- Fixed ring of a dial's four-point ball bearing; 60 a year. Datum: the base plate's face, on the dial's axis.
- 120 balls Ø20 on a Ø1,006 circle at height 20, touching at 45°, each loaded with about 0.8 kN.
- Inner ring: Ø1,003 outside. Two lip seals 3 wide, 14.5 above and below the balls, are held in this ring.
- Base plate: 24 M10 threads on Ø1,055, every 15° from 7.5°; Ø10 pins at 90° and 270° on that circle.
- Balls go in through the rim at 0°. A Ø22 plug closes the way, held by an upright Ø6 pin at radius 522.
- Two M6 grease nipples in the rim, at 65° and 245°.
- M12 eye bolts lift the bearing at 60°, 180° and 300°.
- Room: height 40, outside Ø1,092.

The race needs a hard skin on a tough ring that can still be drilled. I use 42CrMo4, turned from plate, with the race induction hardened and then ground.

The ring is Ø1,083 x 38, inside the room on both counts. Its Ø1,009 bore leaves 3 mm to the inner ring. The race has arcs of 10.4 mm radius, slightly wider than the ball, which place the contacts at 45°. A 3 mm groove at its root holds grease and frees the grinding wheel.

Screw heads sink into counterbores 11 deep. The M10 holes start 7.5 mm outside the root groove. Pin holes are 0.03 mm over size, so the ring can be lowered onto its pins.

The lifting threads go right through and can also jack the ring off its sealant. The loading hole enters at race height. Grease ways run from the nipples to the race, from small spot faces on the rim.

CAD program (CadQuery, mm):

```python
"""Outer ring."""

import math
import cadquery as cq

BEARING_D, BEARING_H, RING_EDGE = 1083, 38, 0.5
RING_SCREW_R, RING_SCREWS, RING_SINK = 527.5, 24, 11
RING_DOWEL_ANGLES = (90, 270)
RING_JACK_ANGLES = (60, 180, 300)  # M12, for eye bolts and to jack the bearing off its sealant
RACE_R, RACE_Z = 503, 20  # the ball circle, and its height over the base plate
RACE_GAP = 3  # between the two rings
RACE_ARC, RACE_PRELOAD = 10.4, 0.003  # the balls are squeezed so much at each contact, by about 200 N
ROOT_W, ROOT_REACH = 3, 11.5  # a groove at the root of each race holds grease and frees the grinding wheel
BALL_D = 20
PLUG_ANGLE = 0  # the cam pushes the wheel along y, so the race bears least here, opposite the cam
PLUG_D = 22
PLUG_PIN_D = 6
PLUG_PIN_R = 522
NIPPLE_ANGLES = (65, 245)
NIPPLE_SPOT, NIPPLE_SEAT = 10, 0.5  # spot face
NIPPLE_TAP_DEPTH, GREASE_WAY = 8, 3
LIP_Z = 14.5  # the race seals lie this far above and below the balls
LIP_W, LIP_DEPTH = 3, 4  # their grooves, clear of the hardened zone
THREADS = {  # pitch, tapping drill, clearance hole, counterbore
    4: (0.7, 3.3, 4.5, 8),
    5: (0.8, 4.2, 5.5, 10),
    6: (1, 5, 6.6, 11),
    8: (1.25, 6.8, 9, 14),
    10: (1.5, 8.5, 11, 17.5),
    12: (1.75, 10.2, 13.5, 20),
}
DRILL_POINT = 0.3  # of its diameter, at 118 degrees
DOWEL_D = 10
DOWEL_SLIP = 0.03  # the part that is lowered onto two dowels has its holes so much over size, E7
PRESS = 0.03
RING_BORE_R = RACE_R + RACE_GAP / 2
RING_SCREW_ANGLES = [(k + 0.5) * 360 / RING_SCREWS for k in range(RING_SCREWS)]


def polar(radius, angle):
    return radius * math.cos(math.radians(angle)), radius * math.sin(math.radians(angle))


def circle_of(radius, angles):
    return [polar(radius, a) for a in angles]


def drilled(place, d, depth):
    return place.circle(d / 2).extrude(-depth)


def tapped(place, d, depth):
    pitch, core = THREADS[d][:2]
    point = cq.Solid.makeCone(
        core / 2, 0, DRILL_POINT * core, cq.Vector(0, 0, -depth - 2 * pitch), cq.Vector(0, 0, -1)
    ).moved(place.plane.location)
    return drilled(place, d, depth).union(drilled(place, core, depth + 2 * pitch)).union(cq.Workplane(obj=point))


def race_arc():
    """How far the centre of each arc lies beyond the ball's, across and up, and how far from the ball's centre two arcs meet."""
    shift = (RACE_ARC - BALL_D / 2 + RACE_PRELOAD) / math.sqrt(2)
    return shift, math.sqrt(RACE_ARC**2 - shift**2) - shift


def race_section(radius, z):
    """The ball race: four arcs, each of which touches the ball at 45 degrees."""
    shift, tip = race_arc()
    touch = RACE_ARC / math.sqrt(2) - shift
    return (
        cq.Workplane("XZ")
        .moveTo(radius + tip, z)
        .threePointArc((radius + touch, z + touch), (radius, z + tip))
        .threePointArc((radius - touch, z + touch), (radius - tip, z))
        .threePointArc((radius - touch, z - touch), (radius, z - tip))
        .threePointArc((radius + touch, z - touch), (radius + tip, z))
        .close()
    )


def radial(radius, angle, z):
    """A place on a rim, whose z points outward."""
    return cq.Workplane(cq.Plane(origin=(*polar(radius, angle), z), xDir=(0, 0, 1), normal=(*polar(1, angle), 0)))


ring = (
    cq.Workplane("XY")
    .circle(BEARING_D / 2)
    .circle(RING_BORE_R)
    .extrude(BEARING_H)
    .edges("%CIRCLE")
    .chamfer(RING_EDGE)
)

# ball race and its root groove
ring = ring.cut(race_section(RACE_R, RACE_Z).revolve(360, (0, 0, 0), (0, 1, 0)))
root = cq.Workplane("XZ").moveTo(RACE_R, RACE_Z).slot2D(2 * ROOT_REACH, ROOT_W)
ring = ring.cut(root.revolve(360, (0, 0, 0), (0, 1, 0)))

# seal grooves
for z in (RACE_Z - LIP_Z, RACE_Z + LIP_Z):
    ring = ring.cut(
        cq.Workplane("XY", origin=(0, 0, z - LIP_W / 2))
        .circle(RING_BORE_R + LIP_DEPTH)
        .circle(RACE_R)
        .extrude(LIP_W)
    )

ring = (
    ring.faces(">Z")
    .workplane(origin=(0, 0, BEARING_H))
    .pushPoints(circle_of(RING_SCREW_R, RING_SCREW_ANGLES))
    .cboreHole(THREADS[10][2], THREADS[10][3], RING_SINK)
    .pushPoints(circle_of(RING_SCREW_R, RING_DOWEL_ANGLES))
    .hole(DOWEL_D + DOWEL_SLIP)
    .pushPoints(circle_of(RING_SCREW_R, RING_JACK_ANGLES))
    .hole(12)  # M12, through
)

# loading hole, H7
ring = ring.cut(drilled(radial(BEARING_D / 2, PLUG_ANGLE, RACE_Z), PLUG_D, BEARING_D / 2 - RACE_R))
ring = ring.pushPoints(circle_of(PLUG_PIN_R, [PLUG_ANGLE])).hole(PLUG_PIN_D - PRESS)

# grease ways
for angle in NIPPLE_ANGLES:
    rim = radial(BEARING_D / 2, angle, RACE_Z)
    ring = (
        ring.cut(drilled(rim, NIPPLE_SPOT, NIPPLE_SEAT))
        .cut(tapped(rim, 6, NIPPLE_TAP_DEPTH))
        .cut(drilled(rim, GREASE_WAY, BEARING_D / 2 - RACE_R))
    )

result = ring
```
